We need something to hold a small DC motor in its cradle. The motor is 20.1 mm across its round sides, 15.1 mm across its flats and 25 mm long. The cradle takes the first 6 mm and already stops it turning. Beside the cradle are two 1.65 mm screw holes, 6 mm deep, 12 mm either side of the motor's axis, across the flats.

The rear face has two tags, 3 mm long, 6.6 mm either side of the centre along the wide axis. Leads are soldered to them. The rear bearing hub is 6.1 mm across, but other makes have up to 10 mm. A deck passes 12.6 mm from the motor's axis on one round side.

The motor weighs 17 g. It is used indoors, and 2,000 are needed a year.

The load is only the motor's own weight, so fit and room decide the shape. I make a moulded ABS cup with 1.5 mm walls.

It is 19.2 mm deep inside. The motor stands 19 mm out of the cradle, so it keeps 0.2 mm of end play and the screws can't squeeze it. The cup has 0.35 mm of play around the motor at its mouth; half a degree of draft takes about half of that by the far end, and the motor still slides in.

On the round side the outside radius is 10.05 + 0.35 + 1.5 = 11.9 mm, which clears the deck by 0.7 mm.

The end wall has a 17 x 7 mm slot for the tags and a 10.6 mm hole for the hub, so the larger hubs fit too. The tags stand 1.3 mm out of it for soldering. Two ears at the mouth, 1.5 mm thick, take tapping screws into the cradle's holes.

CAD program (FreeCAD, mm):

```python
"""Motor cap."""

import math

import FreeCAD as App
import Part
from FreeCAD import Vector

END_PLAY = 0.2
INSIDE_R = 0.5
WALL = 1.5
DRAFT = 1
BOSS_DRAFT = 0.5
TAPPING_CLEAR = 2.6
MOTOR_D = 20.1
MOTOR_FLATS = 15.1
MOTOR_L = 25
CRADLE_H = 6
CAP_PLAY = 0.35
EAR_Y = 12
EAR_D = 5.6
CAP_SLOT = (17, 7)
CAP_HUB_HOLE = 10.6
CAP_DEPTH = MOTOR_L - CRADLE_H + END_PLAY
UP = Vector(0, 0, 1)


def prism(points, direction):
    return Part.Face(Part.makePolygon(points + points[:1])).extrude(direction)


def motor_body(grow, height, top_r):
    """The motor's outline, drafted, with its top edges rounded."""
    r = MOTOR_D / 2 + grow
    y = MOTOR_FLATS / 2 + grow
    inset = height * math.tan(math.radians(BOSS_DRAFT))
    round_body = Part.makeCone(r, r - inset, height)
    round_body.rotate(Vector(0, 0, 0), UP, 90)  # the seam goes where the flat cuts it away
    flats = prism(
        [
            Vector(-MOTOR_D, -y, 0),
            Vector(-MOTOR_D, y, 0),
            Vector(-MOTOR_D, y - inset, height),
            Vector(-MOTOR_D, -y + inset, height),
        ],
        Vector(2 * MOTOR_D, 0, 0),
    )
    body = round_body.common(flats)
    top_edges = [e for e in body.Edges if e.CenterOfMass.z > height - 0.01]
    return body.makeFillet(top_r, top_edges)


cap = motor_body(CAP_PLAY + WALL, CAP_DEPTH + WALL, 1)

# ears
ear_r = EAR_D / 2
ear_top_r = ear_r - WALL * math.tan(math.radians(DRAFT))
bar = prism(
    [
        Vector(-ear_r, -EAR_Y, 0),
        Vector(ear_r, -EAR_Y, 0),
        Vector(ear_top_r, -EAR_Y, WALL),
        Vector(-ear_top_r, -EAR_Y, WALL),
    ],
    Vector(0, 2 * EAR_Y, 0),
)
ear_end = Part.makeCone(ear_r, ear_top_r, WALL, Vector(0, EAR_Y, 0), UP, 180)
other_end = ear_end.rotated(Vector(0, 0, 0), UP, 180)
cap = cap.fuse([bar, ear_end, other_end]).removeSplitter()

cap = cap.cut(motor_body(CAP_PLAY, CAP_DEPTH, INSIDE_R))

# for the motor's tags, and a rear bearing hub of up to 10
slot_r = CAP_SLOT[1] / 2
slot_x = CAP_SLOT[0] / 2 - slot_r
a = Vector(-slot_x, -slot_r, CAP_DEPTH)
b = Vector(slot_x, -slot_r, CAP_DEPTH)
c = Vector(slot_x, slot_r, CAP_DEPTH)
d = Vector(-slot_x, slot_r, CAP_DEPTH)
slot = Part.Wire(
    [
        Part.LineSegment(a, b).toShape(),
        Part.Arc(b, Vector(slot_x + slot_r, 0, CAP_DEPTH), c).toShape(),
        Part.LineSegment(c, d).toShape(),
        Part.Arc(d, Vector(-slot_x - slot_r, 0, CAP_DEPTH), a).toShape(),
    ]
)
cap = cap.cut(Part.Face(slot).extrude(Vector(0, 0, WALL)))
cap = cap.cut(Part.makeCylinder(CAP_HUB_HOLE / 2, WALL, Vector(0, 0, CAP_DEPTH)))

for y in (EAR_Y, -EAR_Y):
    cap = cap.cut(Part.makeCylinder(TAPPING_CLEAR / 2, WALL, Vector(0, y, 0)))

result = cap.removeSplitter()
Part.show(result)
```
